The sheet-metal bonnet of a small crawler tips forward 45° on hinges at its lower front corners. One part across the bonnet has to limit that swing and give a hooked stay something to hold.

- It spans the bonnet's side sheets, 1.5 mm steel. At its axis their inner faces are 582.4 mm apart. They lean 4.5° from upright and are wider apart at the bottom.
- With the bonnet shut, its axis lies 42 mm ahead of the hinge axis and 10 mm below it.
- Stops on the hull: plate edges 4.8 mm thick, their outer faces 285 mm from the middle on each side. The front edges of the hull's side plates, 9.5 mm thick with their outer faces 155 mm from the middle, stand in line with them and meet the bar too.
- The stay, 7.9 mm thick, hooks on from below, 258 mm left of the middle.
- A 200 N push at the open bonnet's edge loads either the stops or the stay with about 5.2 kN.
- Quantity: 20 a year. Open to rain and mud.

The bonnet turns round its hinge, so stops and hook meet this part at changing angles. A round bar offers them the same face at every angle, and it only needs sawing.

The stay is the worse load, because it pulls 33 mm in from the left side sheet. I count the thin sheets as simple supports: 5,200 × 33 × 549 / 582 = 162 N m. In a 20 mm bar that is 206 MPa, well under the 345 MPa at which S355 of this thickness yields. A 16 mm bar would reach about 400 MPa and bend. The outer stops are centred 9 mm from the side sheets and hardly bend it. Should the inner ones stand 1 mm proud after welding, the bar bends over them until it meets the outer ones, at about 80 MPa.

The bar is 582 mm long on its axis. Both ends are mitred at 4.5° to lie flat on the leaning sheets, with about 0.2 mm at each end to slip it in before welding. Square ends would gap by 1.6 mm at the lower edge, too much for a weld on 1.5 mm sheet.

The part in FreeCAD (millimetres):

```python
"""Stop bar, drawn along z about its middle. On the shut bonnet its x points up, so the mitred ends reach further out toward -x.

The constants are in the vehicle's directions: x across, y back from the nose, z up from the ground.
"""

from math import radians, tan

import FreeCAD as App
import Part
from FreeCAD import Vector

SKIN = 1.52
SIDES = (-1, 1)
HINGE_Y = 104
HINGE_Z = 393
STOP_BAR, STOP_BAR_D = (-42, -10), 20  # from the hinge
CHEEK_AT = (284, 0, 480)
CHEEK_LEAN = 4.5
CHEEK_TOE = 1

CHEEK_OUT = App.Rotation(Vector(0, 0, 1), -CHEEK_TOE) * App.Rotation(Vector(0, 1, 0), -CHEEK_LEAN)
n = CHEEK_OUT.multVec(Vector(1, 0, 0))
CHEEK_IN = Vector(*CHEEK_AT) - n * SKIN
STOP_BAR_AT = (HINGE_Y + STOP_BAR[0], HINGE_Z + STOP_BAR[1])
cheek_x = CHEEK_IN.x - (n.y * (STOP_BAR_AT[0] - CHEEK_IN.y) + n.z * (STOP_BAR_AT[1] - CHEEK_IN.z)) / n.x
STOP_BAR_HALF = int(cheek_x * 10) / 10 - 0.1

length = 2 * STOP_BAR_HALF + STOP_BAR_D
bar = Part.makeCylinder(STOP_BAR_D / 2, length, Vector(0, 0, -length / 2))

# side view of the mitred ends, wider than the bar
points = []
for s in SIDES:
    for x in (s * STOP_BAR_D, -s * STOP_BAR_D):
        points.append(Vector(x, -STOP_BAR_D, s * (STOP_BAR_HALF - x * tan(radians(CHEEK_LEAN)))))
mitres = Part.Face(Part.makePolygon(points + points[:1])).extrude(Vector(0, 2 * STOP_BAR_D, 0))

result = bar.common(mitres)
Part.show(result)
```
